- Holds a cable conduit where it leaves an opening in a robot's hollow arm. Each arm has two such openings: 800 a year.
- Datum: a flat pad inside the arm, midway between two M6 threads 30 apart.
- The conduit's saddle needs a flat seat centred 84.5 along from the datum and 51.5 above the pad, rising at 35° in the conduit's direction.
- Saddle: two M5 screws 54 apart across the conduit, with lock nuts behind the seat.
- The conduit's free loop tugs at every swing of the arm; allow 100 N in any direction.
- Dry inside, but open to dust and splashes.

One bend is enough: a short foot on the pad and a ramp at 35° that ends under the saddle. I cut it by laser from 4 mm S355, bend it once to an inner radius of 8 mm and powder-coat it. At 800 a year that needs no press tool.

The strip is 46 wide, enough for the two foot screws. Only the head widens, to 70, because the saddle's screws stand 54 apart and need metal outside them.

A 100 N pull square to the ramp bends the foot most at its screw holes: 100 × 99 mm on a section 32.8 wide and 4 thick is about 113 MPa, a third of the steel's yield. The saddle's holes are plain, since its lock nuts sit behind the head.

The model, in OpenSCAD:

```openscad
// Conduit bracket.

$fn = 96;

eps = 0.1;

CLEAR_5 = 5.5;
CLEAR_6 = 6.6;

POST_SCREWS = [[-15, 0], [15, 0]];
BRACKET_THICK = 4;
CLAMP_SCREWS = [[-27, 0], [27, 0]];

BRACKET_FOOT = 18;
BRACKET_TILT = 35;
BRACKET_BEND = 8;
BRACKET_RAMP = 84;
BRACKET_HALF = 23;
BRACKET_EDGE = 9;
BRACKET_HEAD = 70;
FOOT_CORNER = 4;
HEAD_CORNER = 6;

function arc(c, r, from, to, steps = 12) =
    [for (i = [0:steps]) let (a = from + (to - from) * i / steps) c + r * [cos(a), sin(a)]];

module oblong(width, height, radius) {
    offset(r = radius)
        square([width - 2 * radius, height - 2 * radius], center = true);
}

// the underside of the head
module ramp() {
    translate([0, BRACKET_FOOT, 0])
        rotate([BRACKET_TILT, 0, 0])
            translate([0, BRACKET_RAMP, 0])
                children();
}

// The bent sheet, larger all round than the bracket's outline.
module sheet() {
    outer = BRACKET_BEND + BRACKET_THICK;
    centre = [BRACKET_FOOT - outer * tan(BRACKET_TILT / 2), outer];
    along = [cos(BRACKET_TILT), sin(BRACKET_TILT)];
    up = [-sin(BRACKET_TILT), cos(BRACKET_TILT)];
    end = [BRACKET_FOOT, 0] + (BRACKET_RAMP + BRACKET_EDGE + 1) * along;

    rotate([90, 0, 90])
        linear_extrude(BRACKET_HEAD + 2, center = true)
            polygon(concat(
                [[-BRACKET_EDGE - 1, 0]],
                arc(centre, outer, -90, BRACKET_TILT - 90),
                [end, end + BRACKET_THICK * up],
                arc(centre, BRACKET_BEND, BRACKET_TILT - 90, -90),
                [[-BRACKET_EDGE - 1, BRACKET_THICK]]
            ));
}

// Foot and ramp, seen from above.
module strip_outline() {
    hull() {
        for (side = [-1, 1])
            translate([side * (BRACKET_HALF - FOOT_CORNER), FOOT_CORNER - BRACKET_EDGE])
                circle(FOOT_CORNER);
        translate([-BRACKET_HALF, 0])
            square([2 * BRACKET_HALF, BRACKET_FOOT + BRACKET_RAMP * cos(BRACKET_TILT)]);
    }
}

module screw_holes(points, d) {
    for (p = points)
        translate([p[0], p[1], -eps])
            cylinder(d = d, h = BRACKET_THICK + 2 * eps);
}

difference() {
    intersection() {
        sheet();
        union() {
            translate([0, 0, -1])
                linear_extrude(BRACKET_RAMP)
                    strip_outline();
            ramp()
                translate([0, 0, -1])
                    linear_extrude(BRACKET_THICK + 2)
                        oblong(BRACKET_HEAD, 2 * BRACKET_EDGE, HEAD_CORNER);
        }
    }
    screw_holes(POST_SCREWS, CLEAR_6);
    ramp() screw_holes(CLAMP_SCREWS, CLEAR_5);
}
```
